Belts and gears at one end of a panel washer run in a shallow case between a cover and a bulkhead. This part closes the sides and bottom of that case against spray and grit, and lets out any water that gets in. Heights are from the cover's lower edge.

- The cover is 432 wide with R32 lower corners and sides straight up to 106.3. The part is joined to its inner face.
- The bulkhead stands 44 from the cover and is taken off separately, so the part must not press on it.
- The hood's inside comes down to 107.8 at the sides.
- Two square spacers at x ±78 have their undersides at 1.8.
- Belted pulleys of 26.6 radius turn at (±182, 34).
- It carries no load beyond knocks in handling.

Three sides and two round corners can be one strip, so the strip has no joint of its own at the bottom, where water collects. It is 1.5 mm 5052, laser-cut about 614 mm long with its holes, then rolled at the two corners to the cover's R32.

The thickness follows from the spacers: 1.5 mm leaves 0.3 beneath them. The pulleys are not critical, with 5.9 mm between belt and wall.

A width of 43.7 stops the strip 0.3 short of the bulkhead, so the cover seats on its own spacers and not on the band. The ends stop at 106, just under the cover's shoulders and clear of the hood. Three Ø6 drain holes in the bottom, at the middle and at x ±180, let water out. Tilted sideways, the strip holds water in its lower corner up to the edge of the outer hole, so the outer holes stand as near the corners as the flat allows. At x ±150 the water would reach the belt from about 11°, and at 20° the belt would dip 6 mm into it; at x ±180 the belt clears the water by 4 mm at 20° and by 2 mm at 30°. The 0.3 slit at the bulkhead can't be counted on to drain it, as grit may fill it.

The part in build123d (millimetres):

```python
"""Case band. Closes the sides and the bottom of the belt case, and is welded to the cover. Its underside is on z = 0."""

from build123d import *

WIDTH = 432
HOOD_Z = 215
PLATE_Z = 36
PLATE_R = 32
BAND_T, BAND_W, BAND_TOP = 1.5, 43.7, 142
DRAIN_D, DRAIN_X = 6, (-180, 0, 180)  # the outer two close to the corners, where water gathers when the machine is tilted

with BuildPart() as band:
    with BuildSketch(Plane.XZ):
        RectangleRounded(WIDTH, 2 * HOOD_Z, PLATE_R, align=(Align.CENTER, Align.MIN))
        with Locations((0, BAND_T)):
            RectangleRounded(WIDTH - 2 * BAND_T, 2 * HOOD_Z, PLATE_R - BAND_T, align=(Align.CENTER, Align.MIN), mode=Mode.SUBTRACT)
        Rectangle(2 * WIDTH, BAND_TOP - PLATE_Z, align=(Align.CENTER, Align.MIN), mode=Mode.INTERSECT)
    extrude(amount=BAND_W / 2, both=True)
    with Locations(*[(x, 0) for x in DRAIN_X]):
        Hole(DRAIN_D / 2)

result = band.part
```
